- What it does: a fixed axle for one plastic wheel of a cable trolley, held from one side only.
- Datum: the inner face of the trolley's side plate, which is 3 mm thick with a 9 mm hole. Distances run inward from there, toward the rail's web.
- Wheel: bore 12.2 mm, length 28.6 mm. It needs 0.4 mm of end float between the plate and whatever retains it.
- The rail's web stands 40.7 mm inward, and the pin must stay clear of it.
- Load: 15 N upward from the wheel, 19 mm inward of the plate, with the wheel turning at up to 180 rpm.
- Damp, dusty air; no regular greasing.
- Number needed: 800 a year.

One turned piece of C45 serves as axle, retainer and bolt. The journal is 12.05 mm in diameter and 29 mm long: the wheel's 28.6 plus 0.4 of float. An 18 mm head, 3 mm thick, keeps the wheel on and ends 32 mm from the plate, almost 9 mm short of the web.

At the other end the journal's shoulder bears on the plate, and an M8 thread passes through the 9 mm hole to a lock nut. The nut clamps the plate against the shoulder, so tightening it cannot pinch the wheel. A 6.2 mm relief lets the thread run out before the shoulder. There the load gives 15 × 19 = 285 N mm, or 12 MPa, before the nut's preload.

The head has no flats or socket, so the fitter must grip its rim while the lock nut goes on. Zinc plating protects the pin.

The part in build123d (millimetres):

```python
"""Trolley pin. z = 0 is the head's face toward the wheel, 29 inward of the side plate's inner face; z runs outward, to the thread."""

from build123d import *

TROLLEY_X = 43
TROLLEY_WHEEL_X = 14


def outline(points, plane=Plane.XY):
    """A sketch through corners (x, y) or (x, y, radius)."""
    if sum(a[0] * b[1] - b[0] * a[1] for a, b in zip(points, points[1:] + points[:1])) < 0:
        points = points[::-1]
    with BuildSketch(plane) as sketch:
        Polygon(*[p[:2] for p in points], align=None)
        for x, y, radius in (p for p in points if len(p) == 3):
            fillet(sketch.vertices().sort_by_distance((x, y, 0))[0], radius)
    return sketch.sketch


def half_section(*steps):
    """A sketch to revolve about z, through (diameter, z)."""
    return outline([(d / 2, *rest) for d, *rest in steps], Plane.XZ)


TROLLEY_HUB_L = TROLLEY_X - TROLLEY_WHEEL_X

with BuildPart() as part:
    revolve(half_section((0, -3), (17, -3), (18, -2.5), (18, 0), (12.05, 0), (12.05, TROLLEY_HUB_L - 0.3), (11.45, TROLLEY_HUB_L), (6.2, TROLLEY_HUB_L), (6.2, TROLLEY_HUB_L + 2.5),
                         (8, TROLLEY_HUB_L + 2.5), (8, TROLLEY_HUB_L + 14), (6, TROLLEY_HUB_L + 15), (0, TROLLEY_HUB_L + 15)))

result = part.part
```
